A drag chain brings cables to a machine's moving beam. Its lower run needs a bed to lie and roll on. 300 a year.

Datum: the inner faces of two frame uprights, and the middle between them.
- The uprights are 1,420 mm apart, centre to centre. Each has two M5 threads, one above the other, 20 mm apart.
- The chain is 70 mm wide and 36 mm high, with its edges bevelled 2 mm. Its underside runs 15 mm below the lower threads.
- The chain's fixed end stands 260 mm from the middle, on four M5 screws in a rectangle 24 mm along and 44 mm across.
- A bracket on the beam sweeps past 93 mm from the uprights' faces.
- Chain and leads weigh about 3 kg. Sag must stay under 1 mm.
- The chain must not wander sideways, and may not rub on an edge.

Nothing can support the middle, so the bed must carry itself over 1,420 mm. A flat 3 mm strip would sag more than 50 mm. Folding up both edges makes a channel with I of about 88,000 mm⁴; with its own 5 kg and the chain it sags about 0.2 mm.

The same edges guide the chain. The inside is 72 mm wide, 1 mm of play at each side. The wall at the uprights is 50 mm high, because it also carries the four fixing screws; the free wall is 30 mm. Outside, the channel is 78 mm wide and passes the sweeping bracket with 15 mm to spare.

The chain's sides pass both walls' upper edges as it rolls, and stand 9 mm above the free wall. Square, as the laser leaves them, these edges would scrape the chain, so both are rounded to 0.5 mm on its side before painting.

DC01 sheet is laser cut with all eight holes and folded twice, 1,450 mm long, so that it reaches 15 mm past each pair of screws. Steel is chosen over aluminium because it is three times as stiff at the same thickness. Paint protects it.

CAD program (CadQuery, mm):

```python
"""Y chain tray, where it stands in the machine: the uprights' inner faces lie at x = -783, the middle between them at y = 0, the tray's underside at z = 1230."""

import cadquery as cq

HALF_L = 825
SHEET = 2
OUTER = HALF_L - SHEET
CLEAR = {2: 2.4, 3: 3.4, 4: 4.5, 5: 5.5, 6: 6.6, 8: 9, 10: 11}
LIGHT = (40, 40, 5)
CAGE_X = OUTER - LIGHT[0]
UPRIGHT_Y = 710
CHAIN_W = 70
CHAIN_END = [(u, v) for u in (-12, 12) for v in (-22, 22)]
CHAIN_PLAY = 1
Y_CHAIN_X, Y_TRAY_Z, Y_TRAY_SCREW_Z, Y_CHAIN_AT = 3 + CHAIN_PLAY + CHAIN_W / 2 - CAGE_X, 1230, (1248, 1268), 260

x0, x1 = -CAGE_X, Y_CHAIN_X + CHAIN_W / 2 + CHAIN_PLAY + 3
t = 3

# Bent sheet: inside radius t, outside radius 2 t
part = (
    cq.Workplane("XZ")
    .polyline([
        (x0, Y_TRAY_Z + 50),
        (x0, Y_TRAY_Z),
        (x1, Y_TRAY_Z),
        (x1, Y_TRAY_Z + 30),
        (x1 - t, Y_TRAY_Z + 30),
        (x1 - t, Y_TRAY_Z + t),
        (x0 + t, Y_TRAY_Z + t),
        (x0 + t, Y_TRAY_Z + 50),
    ])
    .close()
    .extrude(UPRIGHT_Y + 15, both=True)
    .edges("|Y").edges(">>Z[1]").fillet(t)
    .edges("|Y").edges("<Z").fillet(2 * t)
)

# the chain's sides pass the walls' upper edges
part = (
    part.edges("|Y")
    .filter(lambda e: e.Center().z > Y_TRAY_Z + 29 and x0 + 1 < e.Center().x < x1 - 1)
    .fillet(0.5)
)

upright_holes = (
    cq.Workplane("YZ", origin=(x0, 0, 0))
    .pushPoints([(y, z) for y in (-UPRIGHT_Y, UPRIGHT_Y) for z in Y_TRAY_SCREW_Z])
    .circle(CLEAR[5] / 2)
    .extrude(t)
)
chain_holes = (
    cq.Workplane("XY", origin=(0, 0, Y_TRAY_Z))
    .pushPoints([(Y_CHAIN_X + v, Y_CHAIN_AT + u) for u, v in CHAIN_END])
    .circle(CLEAR[5] / 2)
    .extrude(t)
)

result = part.cut(upright_holes).cut(chain_holes)
```
